- Joins a joint motor's rotor to the eccentric of its reducer. Up to 3,000 rpm and 8.2 N m (180 N m at the joint, 25:1, 88 % efficient).
- Datum: rear face of the rotor's ball bearing; forward is plus. The bearing is 12 × 21 × 5 mm and lies from 0 to +5; its inner ring is 14.9 mm outside.
- Eccentric: from +7.5 to +27.5 mm, with a 10 mm bore that has two flats 8 mm apart.
- Rotor hub, aluminium: front face at −4 mm, blind bore of 11.97 mm that ends at −17.5.
- An encoder magnet begins at −19 mm. Steel must stay 1.5 mm away from it.
- Dry indoor use.
- 70 a year.

Three neighbours want three fits on one axis, so this is a lathe job: tempered 42CrMo4 bar, with the flats milled, the whole zinc plated and the bearing seat ground last, since zinc adds some 0.01 mm to a diameter, as much as that seat's whole press. The other sizes hold after plating.

The front stub is 9.97 mm with flats at 7.9 mm. The play is for retaining compound, and the flats still drive if the bond lets go. Behind it comes a 12.01 mm seat for a light press in the bearing. A 14.4 mm collar, 4 mm long, spaces bearing and hub; it stays below the inner ring's 14.9 mm, so it touches nothing that stands still. The rear plug is 12.01 mm, a 0.04 mm press in the hub, and ends 2 mm short of the magnet.

A 5.5 mm bore runs right through. It saves 8 g and lets air out of the hub's blind bore during pressing. It leaves 1.2 mm of wall at the flats: counted as a plain 7.9 mm tube, the stub sees 111 MPa of shear, which tempered steel bears easily.

The model, in OpenSCAD:

```openscad
/*
Large rotor shaft. Hollow: stub that is bonded in the reducer's eccentric, ground bearing seat, collar, and plug for the hub.

z = 0 is the joint module's mounting face; the brief's datum, the bearing's rear face, lies at z = -30. Forward is +z.
*/

$fn = 96;

LEAD = 0.5;  // lead-in chamfers
PRESS = 0.01;

gear = 28;  // length of the reducer
stack = 17;

WINDING = 3;
WEB = 2;
STUB_D = 10;
STUB_FLATS = 8;
STUB_PLAY = 0.03;
FLATS_PLAY = 0.1;
ROTOR_BEARING = [12, 21, 5, 14.9];  // 6801: bore, outside, width, inner ring
SHAFT_BORE = 5.5;
SHAFT_COLLAR = 14.4;
ROTOR_END = 5.5;
eps = 0.01;

stub_shoulder = 5.5 - gear;  // where the rotor's stub enters the reducer
stack_top = -gear - WEB - 1 - WINDING;
hub_back = stack_top - stack - 1.5;  // the rotor hub's rear face

grinding = 0;

stub = (STUB_D - STUB_PLAY) / 2;
seat = (ROTOR_BEARING[0] + PRESS) / 2;
collar = SHAFT_COLLAR / 2;
top = stack_top;
floor_z = -gear - WEB;
shoulder = stub_shoulder;
end = hub_back + ROTOR_END;

module turned(profile) {
    rotate_extrude() polygon(profile);
}

module flats() {
    across = STUB_FLATS - FLATS_PLAY;
    for (a = [0, 180])
        rotate([0, 0, a])
            translate([-STUB_D, across / 2, shoulder])
                cube([2 * STUB_D, STUB_D - across / 2, -shoulder]);
}

difference() {
    turned([
        [0, -3], [stub - LEAD, -3], [stub, -3 - LEAD], [stub, shoulder],
        [seat - 0.3, shoulder], [seat + grinding, shoulder - 0.3 - grinding], [seat + grinding, floor_z],
        [collar, floor_z], [collar, top], [seat, top],
        [seat, end + LEAD], [seat - LEAD, end], [0, end]
    ]);
    translate([0, 0, end - eps]) cylinder(d = SHAFT_BORE, h = -end + eps);
    flats();
}
```
